Six toggle latches on each grill need a pulling link, 120,000 a year in all, that hooks over a sheet-metal rim and keeps it drawn down. Taking the link's pivot on the lever as datum, it hangs in two 2.4 mm holes in cheeks that are 16 mm apart over their outsides, and hooks into a gutter 26 mm up and 3 mm nearer the wall. The rim in between stands 4 mm further out than the pivot, from 18 to 28 mm up. The rims vary in height by up to 0.6 mm, and the link must still pull with at least 33 N, but a hand has to be able to close it. It works outdoors beside a hot body and must go on without tools.

A straight link would be far too stiff: two 2 mm wires 26 mm long give 190,000 × 2 × 3.14/26 = 46,000 N/mm, so a rim 0.1 mm too high would need 4.6 kN. The link must be its own spring.

I bend it from 2 mm stainless spring wire. Each side runs outward to 13.5 mm off the line of pull, on past the gutter to 34.5 mm, and then back to the bar at 25.0 mm. This deep hook clears the rim and flexes. I estimate 60 N/mm. With the lever shut, the bar sits 26.3 mm from the pivot: a wire bent to that very length would only just reach the gutter and pull with nothing. So the hook is closed further, and the free bar stands 1.3 mm nearer the pivot. Hooked, it draws about 1.3 × 60 = 78 N, and keeps about 0.7 × 60 = 42 N with the rim 0.6 mm low. Stress at dead centre is high, about 1,100 MPa by estimate, and needs a life test.

The sides are 24 mm apart, 3 mm clear of the cheeks. The ends turn in, so the wire can be spread by hand and let spring into its holes. Bends have an inside radius of 3 mm, one and a half wire diameters, for the CNC bender.

CAD program (CadQuery, mm):

```python
"""Bail. About its pivot, in its free shape, as it leaves the bender; the crank is the latch's spring."""

import cadquery as cq

BAIL_D, BAIL_W, BAIL_BEND, BAIL_STUB = 2, 24, 4, 8
BAIL_SIDE = [(0, 0), (19, 13.5), (34.5, 11), (25, 0)]  # along the line of pull, and out from it; a deep hook, for spring travel: hooked, the bar is drawn out to 26.3


def both_sides(half):
    return half + [(-x, *rest) for x, *rest in reversed(half)]


BAIL_CORNERS = both_sides([(BAIL_W / 2 - BAIL_STUB, 0, 0), *[(BAIL_W / 2, y, z) for y, z in BAIL_SIDE]])

path = cq.Wire.makePolygon([cq.Vector(*p) for p in BAIL_CORNERS]).fillet(BAIL_BEND)

result = cq.Workplane("YZ", origin=BAIL_CORNERS[0]).circle(BAIL_D / 2).sweep(path)
```
